- Carries one end of a camera head's tilt shaft in the wall of its column.
- Datum: the column's axis; distances run outward along the shaft, in mm.
- Column: 304 stainless steel tube, 138 outside, 4 wall, with a 58.1 hole square through it.
- Shaft: 25 in diameter, in a 6005 bearing (47 outside, 12 wide) that lies from 56 to 68. The bearing must not move inward.
- Outside it, a lip seal 30 × 47 × 7 from 69 to 76.
- A bracket inside the column reaches out to 48. A turning boss, 50 in diameter, begins at 79; its nose, 30 in diameter, reaches in through the seal to 68.1.
- Load: a camera housing of about 7 kg, plus shocks from driving.
- Two hubs face each other and must be in line.
- Hose water and soot outside.
- 200 a year.

Bearing and seal are both 47 mm outside, so one straight bore takes them. A circlip groove, 49.5 mm in diameter, stops the bearing at 56 mm. The bore can then be cut right through, and that matters here: the hub is welded into the tube, and the heat would pull a finished bore out of line. So it is turned with stock in the bore, and both hubs are bored in one pass after welding.

A 58 mm spigot fits the column's hole. Its 62 mm shoulder rests on the tube at 69 mm, but only at two spots in line with the column's axis, for the tube is round and falls away by 6 mm at the sides. That squares the hub one way; a straight bar through both hubs squares it the other way while they are welded. The wall is 5.5 mm, and 4.25 mm at the groove, ample for 70 N and shocks.

The hub runs from 52 to 77 mm, 4 mm clear of the bracket and 2 mm clear of the turning boss. It is 304, to weld to the steel tube and be polished with it.

CAD program (CadQuery, mm):

```python
"""Tilt hub. z runs outward from the column's axis; a 6005 bearing against a circlip, and a 30 x 47 x 7 lip seal. Its shoulder squares it one way on the round column, and a bar through both hubs the other way; both are bored in one pass after welding."""

import cadquery as cq

COLUMN_D = 138
TILT_BEARING = 56
TILT_HUB, TILT_CLIP = (58, 62, 52), (49.5, 1.75, -4.4)  # spigot, shoulder and inner end; DIN 472 47: groove, thickness, width


def clip_groove(d, clip, z, way):
    """The corners of a circlip's groove in the diameter d, from the bearing's face at z along way; the far flank takes the load."""
    groove, back = clip[0], z + way * (clip[1] + 0.1)
    return [(d, z), (groove, z), (groove, back), (d, back)]


(spigot, d, inner), shoulder = TILT_HUB, COLUMN_D / 2
profile = [(47, inner), (spigot, inner), (spigot, shoulder), (d, shoulder), (d, TILT_BEARING + 21), (47, TILT_BEARING + 21), *clip_groove(47, TILT_CLIP, TILT_BEARING, -1)]
hub = (
    cq.Workplane("XZ")
    .polyline([(diameter / 2, z) for diameter, z in profile])
    .close()
    .revolve(360, (0, 0), (0, 1))
    .faces("<Z").edges(cq.selectors.RadiusNthSelector(-1)).chamfer(0.8)
    .faces(">Z").edges(cq.selectors.RadiusNthSelector(-1)).chamfer(1.5)
    .faces(">Z").edges(cq.selectors.RadiusNthSelector(0)).chamfer(0.6)
)

result = hub
```
